- Holds the clean water of a mopping robot's station: at least 3.5 L. The owner must see the level and carry the tank to the tap.
- It stands on two ribs, each 190 mm long and 45 mm either side of its middle. Their tops are the height datum.
- Room at the ribs: 166 × 230 mm between the walls, slightly more above. Guide ribs narrow it to 159.9 × 222.9 mm at that height. They lean out by 0.6° going up, flare from 15.5 mm up and end at most 29.5 mm up. A ceiling lies 136 mm up, of which the lid and its grip need 5.5.
- The separate lid is welded on; its finger recess, 100 × 76 mm, reaches 23.5 mm into the tank.
- A self-closing valve buttons into a 13.3 mm hole in a 2.5 mm floor, 55 mm to the right of the middle and 93 mm behind it.
- A float is glued inside the rear wall.
- Cold water with floor cleaner; about 45 N when full.
- 50,000 a year.

Seeing the level calls for a clear plastic, and a tank that is carried to a sink gets knocked, so I choose PC rather than a brittle clear plastic. Alkaline cleaners and solvents can crack PC where it is stressed, as at the lid's weld, so the instructions must allow only a neutral floor cleaner.

I fill the room with an open box, 162 × 225 mm at the top and 129.5 high. Inside the 2.5 mm walls that is 4.3 L, or about 4.1 L once the lid's recess is taken off. The walls lean in by 0.6° toward the floor. The moulding then leaves its core, and the tank finds its way into the well more easily. At its foot the tank measures 159.3 × 222.3 mm, which leaves 0.3 mm a side between the guide ribs.

The upright corners have an inner radius of 11.5 mm, so that they rinse clean: with the lid welded on, a hand can't get in through its 60 mm filler to wipe them. Round the floor the inner radius is 1.25 and the outer 3.75, so the wall stays 2.5 thick through the bend.

The valve's hole is the only one below the rim, and the floor is flat round it for the seal. The gate is in the floor's middle line, out of sight.

The model, in OpenSCAD:

```openscad
// Clean tank, where it stands in the station: the ribs' tops are at z = 274.5, and the tank's middle is at x = -75, y = 362.
// Its right is +x and its rear +y.

$fn = 96;

DRAFT = 0.6;
PLATE = 2.5;
TANK_X = [-156, 6];
TANK_Y = [249.5, 474.5];
TANK_Z = [274.5, 404];
TANK_PORT = [-20, 455];
CORNER = 14;
eps = 0.01;

low = TANK_Z[0];
high = TANK_Z[1];

// Half the section of a tub's corner: true to size at the top, narrowing by the draft
// toward the bottom, whose edge is rounded by r.
module corner_profile(radius, top, bottom, r, over = 0) {
    foot = radius - (top - bottom) * tan(DRAFT);
    middle = foot - r * (1 - sin(DRAFT)) / cos(DRAFT);
    steps = 24;
    polygon([
        [0, bottom],
        for (i = [0 : steps])
            let (a = -90 + i * (90 - DRAFT) / steps)
            [middle + r * cos(a), bottom + r + r * sin(a)],
        [radius, top],
        if (over > 0) [radius, top + over],
        [0, top + over]
    ]);
}

// A prism whose lower end is rounded: the outside of a tub, or its hollow.
module tub(inset, top, bottom, r, over = 0) {
    hull()
        for (x = [TANK_X[0] + CORNER, TANK_X[1] - CORNER],
             y = [TANK_Y[0] + CORNER, TANK_Y[1] - CORNER])
            translate([x, y, 0])
                rotate_extrude()
                    corner_profile(CORNER - inset, top, bottom, r, over);
}

difference() {
    tub(0, high, low, 1.5 * PLATE);
    tub(PLATE, high, low + PLATE, PLATE / 2, over = eps);
    translate([TANK_PORT[0], TANK_PORT[1], low - eps])
        cylinder(d = 13.3, h = PLATE + 2 * eps);
}
```
